- Pivot on which an arm link of a toy robot hangs and swings by 60°, under the bonnet.
- Four in each toy, so 400,000 a year.
- Datum: z = 0 at the lower end of the bonnet's ABS post, up into the post.
- Post: blind hole, 4.5 mm deep in all: a funnel 0.3 mm deep, then 2.98 mm wide up to z = 2.9, then slightly tapered.
- Link: 7 mm high, bore 3.1 mm, eye 6.2 mm across. It hangs under the post and must turn freely.
- It is fitted from below in one stroke and never removed.
- Worst load: the toy is lifted by one hand, which puts a tilting moment of 80 N mm on each pin. Drops from 900 mm come on top.

The link has to be carried from below and yet turn, so this is a headed pin that is pressed into the post. Under the head it is 11.5 mm long: 7 mm for the link, 0.2 mm of play and 4.3 mm in the post. The tip stops 0.2 mm short of the hole's end.

The shank is 3 mm. 80 N mm bends it at 30 MPa, which is nothing for steel; the ABS hole matters more. Over the 3.7 mm between the funnel and the tip's chamfer its edge sees 6 × 80 / (3 × 3.7²) = 12 MPa, which it stands.

The head is 5.1 mm across and 1.05 mm high, so it covers the bore by 1 mm all round and stays inside the eye's outline. A 0.3 mm chamfer leads the tip in.

Heading from 3 mm wire gives head and shank in one blow without waste. A knurl at the tip grips the post. A plain shank would be only 0.02 mm wider than the hole, less than a moulded hole scatters, so it might work loose. The knurl is straight and rolled on after heading: 20 ridges, 2 mm long, that start 0.1 mm behind the chamfer. They are drawn 3.06 mm across the crests and may measure 3.04 to 3.08 mm, which is 0.06 to 0.1 mm wider than the hole. That goes through the link's 3.1 mm bore; where a bore is moulded tight the crests scrape it on their way, which does no harm, as the link turns on the plain 3 mm shank below the knurl.

CAD program (build123d, mm):

```python
"""Shoulder pin, drawn head up: z = 0 is under the head, the tip at z = -11.5. In the toy it is turned over, and the head's underside lies 7.2 mm below the post's end."""

import math
from build123d import *

SHAFT = 2.0
SHOULDER_LENGTH = 11.5
SHOULDER_PIN = 3
KNURL, KNURL_LENGTH, RIDGES = 3.06, 2, 20  # across the crests, 3.04 to 3.08
AXES = {"x": ((0, 1, 0), (0, 0, 1), (1, 0, 0)), "y": ((1, 0, 0), (0, 0, 1), (0, 1, 0)), "z": ((1, 0, 0), (0, 1, 0), (0, 0, 1))}


def sketch(points, hollow=0):
    """A face through corners (u, v); (u, v, r) is rounded, and so are all hollow corners if a radius is given."""
    if sum(p[0] * q[1] - q[0] * p[1] for p, q in zip(points, points[1:] + points[:1])) < 0:
        points = points[::-1]
    corners, edges = [], []
    for before, p, after in zip(points[-1:] + points, points, points[1:] + points[:1]):
        at = Vector(p[:2])
        a, b = Vector(before[:2]) - at, Vector(after[:2]) - at
        half = math.radians(a.get_angle(b)) / 2
        r = p[2] if len(p) > 2 and p[2] else hollow * (a.cross(b).Z > 0)
        if r and half < 1.56:
            leg = min(r / math.tan(half), 0.46 * a.length, 0.46 * b.length)
            a, b = a.normalized(), b.normalized()
            corners.append((at + a * leg, at + (a + b).normalized() * leg * (1 - math.sin(half)) / math.cos(half), at + b * leg))
        else:
            corners.append((at,))
    for here, there in zip(corners, corners[1:] + corners[:1]):
        edges += [Edge.make_three_point_arc(*here)] if len(here) > 1 else []
        edges.append(Edge.make_line(here[-1], there[0]))
    return Face(Wire(edges))


def level(axis, u, v, start, way):
    along, up, normal = map(Vector, AXES[axis])
    return Plane(along * u + up * v + normal * start, along, normal * math.copysign(1, way))


def turned(profile, at=(0, 0), axis="z"):
    """A profile of (radius, height), revolved."""
    return level(axis, *at, 0, 1).location * revolve(Plane.XZ * sketch(profile), Axis.Z, mode=Mode.PRIVATE).solid()


def pin_profile(length, d=SHAFT):
    head, high = 0.85 * d, 0.35 * d
    return [(0, -length), (d / 2 - 0.3, -length), (d / 2, 0.3 - length), (d / 2, 0), (head, 0), (head, high - 0.2), (head - 0.2, high), (0, high)]


def knurl(start, end):
    """Straight ridges on the shank; the corners between them lie inside it."""
    radii = SHOULDER_PIN / 2 - 0.15, KNURL / 2
    turns = [math.pi * k / RIDGES for k in range(2 * RIDGES)]
    star = sketch([(radii[k % 2] * math.cos(a), radii[k % 2] * math.sin(a)) for k, a in enumerate(turns)])
    return extrude(Plane.XY.offset(start) * star, end - start, dir=(0, 0, 1), mode=Mode.PRIVATE).solid()


with BuildPart() as part:
    add(turned(pin_profile(SHOULDER_LENGTH, SHOULDER_PIN)))
    add(knurl(0.4 - SHOULDER_LENGTH, 0.4 - SHOULDER_LENGTH + KNURL_LENGTH))  # grips the post, 0.1 behind the tip's chamfer

result = part.part
```
